- One shaft across a robot's nose that turns an arm at each end, both always in line. 200 a year.
- Datum: its middle. What follows is the same on both sides unless stated.
- Plain bushes, 10 mm bore, at 59.6 to 71.6 and 85.8 to 97.8. Seal lips between 52.6 and 59.6, and between 97.8 and 100.8.
- The tubes that carry the bushes end at 101, each with a 1 mm thrust washer on its end. The arm hubs run against these washers and keep the shaft endwise, with 0.2 mm of play on each side.
- Arm hub: from 102.2 to 112.8, with a hexagon hole 8 mm across flats. The arm and a 2 mm washer end at 115 and must be clamped onto the hub.
- Right side only: clutch hub, 10 mm bore, from 21 to 49. Left side only: magnet collar, 10 mm bore, from 35 to 46. Both must keep their place and angle.
- The shaft is pushed in from the right, through clutch hub, collar and left bushes; the right bushes then slide over its end.
- Up to 5 N m, all of which may go to one arm. The gear pushes 341 N sideways, 33.5 mm from the middle.
- Salt water and sand at both ends.

Since all these bores have to pass over its ends, nothing on it may be thicker than they allow. It is a plain 9.97 mm bar between the arms, without a collar. The clutch hub and the magnet collar are placed by cone-pointed screws in three dimples, 1.5 mm deep. Two of these, 60 degrees apart, hold the clutch.

Between the inner bushes the gear's 341 N bends it with 8.3 N m, or 85 MPa before the notch effect of the dimples. 5 N m in an 8 mm hexagon makes about 50 MPa. Both are low for 420 stainless, which I choose because it resists rust better than alloy steel and can be hardened under seals and bushes, then ground. It still pits in salt water, so both ends must be rinsed with fresh water and dried after each use there.

Each end has a hexagon 10.2 mm long, which keeps the arms in line, and an M5 stud for a nut. The whole shaft is 246 mm long and is turned from bar.

The seal lips can't safely pass over these ends when they are bare. They want a lead-in from about 8.5 mm, but behind the hexagon the bar starts at 9.57 mm, with a chamfer of only 0.2 mm. A longer lead-in on the bar would take away the shoulder that the arm hub is clamped against. So I have a fitting tool made with the shafts: a smooth steel cap with a round nose, 9.9 mm outside, and bored 9.1 mm wide and 21 mm deep. It covers hexagon and stud, together 20.8 mm long, and butts against the bar while each end goes through its seals. Then it is pulled off.

The model, in CadQuery:

```python
"""Flipper shaft."""

import math

import cadquery as cq


def stepped(*steps):
    """The (radius, z) corners of a turned outline. A step is diameter, length and the chamfers at its two ends."""
    points, z = [], 0.0
    for d, length, first, last in steps:
        r, end = d / 2, z + length
        points += [(r - first, z), (r, z + first)] if first else [(r, z)]
        points += [(r, end - last), (r - last, end)] if last else [(r, end)]
        z = end
    return points


SIDES = (1, -1)  # left, right
PLAY = 0.03  # a running fit of metal in metal; it comes off the shaft
SHAFT_D, HEX_AF, HEX_D = 10, 8, 9
STUB_END = 101
THRUST_T = 1
END_FLOAT = 0.1
HUB_X = STUB_END + THRUST_T + 2 * END_FLOAT
SHAFT_HEX = 10.2
# The bar ends in a shoulder for the arm hub; a fitting cap, 9.9 mm outside, leads the seal lips over hexagon and stud
SHAFT_HALF = stepped((SHAFT_D - PLAY, HUB_X, 0, 0.2), (HEX_D, SHAFT_HEX, 0, 0.5), (3.9, 1.6, 0, 0), (5, 9, 0.5, 0.6))
CLUTCH_X = 31.5
CLUTCH_COLLAR = 8
CLUTCH_DISC = 2.5
COLLAR_X = 35
COLLAR_L = 7
GRUB_AT, GRUB_TURNS, DIMPLE_R = CLUTCH_DISC + CLUTCH_COLLAR / 2, (0, 60), 3.5  # cone points in dimples place and clock hub and collar
DIMPLES = [*[(GRUB_AT - CLUTCH_X, turn) for turn in GRUB_TURNS], (COLLAR_X + COLLAR_L / 2, 0)]


def beside_hexagon(flats, z, length):
    """What is milled off a shaft for a hexagon."""
    r = (flats - PLAY) / 2 / math.cos(math.radians(30))
    corners = [(r * math.cos(math.radians(a)), r * math.sin(math.radians(a))) for a in range(0, 360, 60)]
    return (
        cq.Workplane("XY", origin=(0, 0, z))
        .circle(flats)
        .polyline(corners)
        .close()
        .extrude(length)
    )


outline = [*[(r, -z) for r, z in SHAFT_HALF[:0:-1]], *SHAFT_HALF[1:]]
shaft = (
    cq.Workplane("XZ")
    .polyline([(0, outline[0][1]), *outline, (0, outline[-1][1])])
    .close()
    .revolve(360, (0, 0), (0, 1))
)
for s in SIDES:
    shaft = shaft.cut(beside_hexagon(HEX_AF, s * HUB_X, s * SHAFT_HEX))
for z, turn in DIMPLES:
    point = cq.Solid.makeCone(0, 2, 2, pnt=cq.Vector(0, DIMPLE_R, z), dir=cq.Vector(0, 1, 0))
    shaft = shaft.cut(cq.Workplane(obj=point).rotate((0, 0, 0), (0, 0, 1), turn))

result = shaft
```
